Three switchgear panels, 650 kg together, are bolted down in a container substation. We need what their bolts screw into below the 4 mm floor plate, since nobody can hold nuts there when the panels go in.

There are two rows of three M10 × 20 bolts at 500 pitch, 140 and 760 behind the panels' fronts. One part per row, the same for both. Each bolt first passes 3 mm of panel base and the floor plate.

Under the floor, a channel stands 45 from the front row's line. A cable opening begins 30 from the rear row's line and must stay free.

If the lorry brakes at 1 g, the panels try to tip, and a front bolt pulls, at worst, with 6.4 kN × (0.925 − 0.425) m / (3 × 0.71 m) = 1.5 kN. Damp trench air below. 240 pieces a year.

The floor plate alone would give an M10 bolt fewer than three threads. A tapped flat bar welded under it gives enough, and one bar per row needs less handling than three loose blocks and keeps the pitch true.

The bar is 12 thick. A 20 mm bolt has 13 left after panel base and floor, so it fills the whole thread and its end just shows. The pull of 1.5 kN is small for that: taking half of π × 10 × 12 as the sheared area, it makes about 8 MPa. Mild steel S235 is ample and welds easily. Bare, it would rust in the damp trench air, so it is painted after welding, with its threads plugged, and the bolts go in greased.

A width of 40 leaves 10 to the cable opening beside the rear row, and 15 of steel beside each thread. The bar is 1,040 long, which is two pitches and 20 beyond each outer hole. It is alike end for end, so one piece serves both rows. It is sawn from stock, and its three holes are tapped in a jig to match the floor.

The model, in CadQuery:

```python
"""MV anchor bar, along y, with its upper face on z = 0 and its row of bolts on x = 0.

y = 0 is the middle of the three panels, 190 from the bar's own middle.
"""

import cadquery as cq


def row(count, pitch, middle=0):
    return [middle + (i - (count - 1) / 2) * pitch for i in range(count)]


WIDTH = 2438
MID_Y = WIDTH / 2
ANCHOR_BAR_W, ANCHOR_BAR_T = 40, 12
MV_CUBICLE = (500, 850, 1850)
MV_PANEL_YS = row(3, MV_CUBICLE[0], MID_Y)  # the fuse panel, then two ring panels
MV_ANCHOR_X = 190
MV_BAR_TAPS = [(0, y - MID_Y - MV_ANCHOR_X, 0) for y in MV_PANEL_YS]

taps = MV_BAR_TAPS

result = (
    cq.Workplane("XY", origin=(0, -MV_ANCHOR_X, 0))
    .box(
        ANCHOR_BAR_W,
        taps[-1][1] - taps[0][1] + ANCHOR_BAR_W,
        ANCHOR_BAR_T,
        centered=(True, True, False),
    )
    .translate((0, 0, -ANCHOR_BAR_T))
    .cut(
        cq.Workplane("XY")
        .pushPoints([(x, y) for x, y, _ in taps])
        .circle(10 / 2)
        .extrude(-ANCHOR_BAR_T)
    )
)
```
